Bolted flat under a buoy's hull in sea water, this part carries an 11.6 kg ballast on a central stem and two lugs for the mooring. With the centre of its upper face as datum, four M10 screws stand on an 88 mm square and two 10 mm dowels at 44 mm to front and back; the stem is 35 mm thick with a 30 mm spigot, and the lugs, 12 mm thick and 48 mm wide, have their outer faces 84 mm to left and right. The mooring pulls with up to 3 kN at 45° between down and forwards or backwards, all on one pivot 100 mm from the centre and 50 mm below the datum; 24 are needed a year.

Ballast and mooring both hang from this plate, so it must be stiff between screws and lugs and weldable to both stem and lugs. It is laser-cut from 12 mm S355, drilled in a jig, and galvanised after welding.

The worst case is one lug's pull. Its downward part is 3000 x cos 45° = 2121 N, acting 56 mm outside the screw line: 119 N m. Across that line 120 mm less two 11 mm holes remains, so the stress is 119,000 / (98 x 12² / 6) = 51 MPa. The equal pull forwards twists the ear and adds 3 x 2121 x 44 / (98 x 12²) = 20 MPa of shear.

A 120 mm square holds the screws. Two tapering ears reach 92 mm from the centre, which leaves an 8 mm land outside each lug for its weld. A 30.5 mm centre hole locates the stem's spigot. The dowel holes are 10.5 mm, to leave room for zinc.

The part in build123d (millimetres):

```python
"""Stem flange. Its lower face lies at z = 0, so the brief's datum, on the upper face, is at z = 12."""

import math
from build123d import *

def sin(degrees):
    return math.sin(math.radians(degrees))


def cos(degrees):
    return math.cos(math.radians(degrees))


KEEL_W = 120
KEEL_T = 12
KEEL_CORNER_R = 12
KEEL_SCREW_PITCH = 88
DOWEL_HOLE = 10.5
FLANGE_HOLE = 30.5
BAIL_X = 100
BAIL_EYE_T = 25
BAIL_EYE_BORE = 25
JOURNAL_D = 20
JOURNAL_PLAY = 1
KEEL_LUG_R = 24
KEEL_LUG_LAND = 8
BAIL_BUSH = (BAIL_EYE_BORE + 0.1, JOURNAL_D + 0.4, 12, 36, 2.5)
JOURNAL_L = BAIL_EYE_T + 2 * (BAIL_BUSH[-1] + JOURNAL_PLAY)
KEEL_LUG_X = BAIL_X - JOURNAL_L / 2  # its outer face
CLEARANCE = {3: 3.4, 4: 4.5, 5: 5.5, 6: 6.6, 8: 9, 10: 11}


def polar(r, bearing):
    return (r * cos(bearing), r * sin(bearing))


def circle_of(r, count, start=0):
    return [polar(r, start + 360 * k / count) for k in range(count)]


KEEL_SCREW_SPOTS = [(x * KEEL_SCREW_PITCH / 2, y * KEEL_SCREW_PITCH / 2) for x in (1, -1) for y in (1, -1)]
DOWEL_SPOTS = circle_of(KEEL_SCREW_PITCH / 2, 2, 90)


def flange_outline():
    side, ear_x, ear_y = KEEL_W / 2, KEEL_LUG_X + KEEL_LUG_LAND, KEEL_LUG_R + KEEL_LUG_LAND
    with BuildSketch() as outline:  # an ear for each lug
        Polygon(*[(way * x, way * y) for way in (1, -1) for x, y in ((side, -side), (ear_x, -ear_y), (ear_x, ear_y), (side, side))], align=None)
        fillet(outline.vertices(), KEEL_CORNER_R)
        Circle(FLANGE_HOLE / 2, mode=Mode.SUBTRACT)
    return outline.sketch


with BuildPart() as flange:
    extrude(flange_outline(), KEEL_T)
    with Locations(*KEEL_SCREW_SPOTS):
        Hole(CLEARANCE[10] / 2)
    with Locations(*DOWEL_SPOTS):
        Hole(DOWEL_HOLE / 2)

result = flange.part
```
